Design the planet gear for the slow stage of a gearmotor; three go in each unit, so 6,000 a year. It meshes with a 30-tooth sun and a 90-tooth ring, module 1, 20 degrees, its axis 30 mm from theirs; the sun's teeth are thinned by 0.03 mm and the ring's by 0.07, and total backlash should stay near 0.06 and 0.10. It turns at 562 rpm on a 10 mm pin, on two drawn-cup needle bearings 14 mm outside and 10 long. The cage's window is 23 mm wide, and a hardened washer 24 across and 1 thick runs at each end. Washers and gear slide into the window sideways as one, held only by grease. The pin load is 1,040 N, and 3,120 N at starts.

The teeth see 1,560 N a mesh at starts. With a 22 mm face, bending is about 1,560 / (22 x 0.36) = 197 MPa, and the flanks need a hard skin, so I hob the gear from 16MnCr5 and case-harden it. The flanks stay as quenched; thinning them by 0.03 mm gives the backlash asked for and allows for distortion. Only the bore is ground, to 13.98 mm, a press fit for the needle cups.

Loose washers would slip out of line on the way into the window. Each face therefore has a recess 24.3 mm across and 0.6 deep, which centres its washer and leaves 0.4 mm standing out. Gear and washers together are 22.8 mm wide, so 0.2 mm of end play remains. Between the recesses lie 20.8 mm of bore for 20 mm of bearing. The recess leaves 1.6 mm of metal under the tooth roots.

CAD program (CadQuery, mm):

```python
"""Output planet."""

import math
import cadquery as cq

TIGHT = 0.02  # the N6 bore under the needle cups that it grips
EDGE = 0.3  # broken edge
MODULE, PRESSURE_ANGLE = 1, 20
OUTPUT_THIN = 0.03
PLANET_TEETH = 30
PLANET_TIP = MODULE * (PLANET_TEETH + 2)
OUTPUT_FACE = 22
NEEDLE_OD = 14
PLANET_BORE = NEEDLE_OD - TIGHT
WASHER_SEAT, WASHER_SINK = 24.3, 0.6  # a recess in each face of a planet centres its washer


def polar(radius, angle):
    return radius * math.cos(math.radians(angle)), radius * math.sin(math.radians(angle))


def flank(teeth, module, radius, thin):
    """Half the angle that an involute tooth spans at a radius."""
    pitch, alpha = module * teeth / 2, math.radians(PRESSURE_ANGLE)
    here = math.acos(min(1, pitch * math.cos(alpha) / radius))
    return math.degrees((math.pi * module / 2 - thin) / (2 * pitch) + math.tan(alpha) - alpha - math.tan(here) + here)


def gear_shape(teeth, module, tip, root, thin):
    """Involute teeth, one of them on +X; roots under the base circle are rounded."""
    low = max(root, module * teeth * math.cos(math.radians(PRESSURE_ANGLE))) / 2
    radii, step = (low, (2 * low + tip / 2) / 3, tip / 2), 360 / teeth
    spans = [flank(teeth, module, r, thin) for r in radii]
    shape = cq.Workplane("XY").moveTo(*polar(low, -spans[0]))
    for k in range(teeth):
        mid = k * step
        shape = (
            shape.threePointArc(polar(radii[1], mid - spans[1]), polar(radii[2], mid - spans[2]))
            .threePointArc(polar(radii[2], mid), polar(radii[2], mid + spans[2]))
            .threePointArc(polar(radii[1], mid + spans[1]), polar(low, mid + spans[0]))
            .threePointArc(polar(root / 2, mid + step / 2), polar(low, mid + step - spans[0]))
        )
    return shape.close()


def hobbed_shape(teeth, thin):
    return gear_shape(teeth, MODULE, MODULE * (teeth + 2.2), MODULE * (teeth - 2.5), thin)


blank = (
    cq.Workplane("XY")
    .circle(PLANET_TIP / 2)
    .extrude(OUTPUT_FACE)
    .faces("<Z or >Z")
    .edges()
    .chamfer(EDGE)
    .faces(">Z")
    .workplane()
    .circle(WASHER_SEAT / 2)
    .cutBlind(-WASHER_SINK)
    .faces("<Z")
    .workplane()
    .circle(WASHER_SEAT / 2)
    .cutBlind(-WASHER_SINK)
    .faces(">Z")
    .workplane()
    .hole(PLANET_BORE)
    .edges("%CIRCLE")
    .edges(cq.selectors.RadiusNthSelector(0))
    .chamfer(EDGE)
)

result = blank.intersect(hobbed_shape(PLANET_TEETH, OUTPUT_THIN).extrude(OUTPUT_FACE))
```
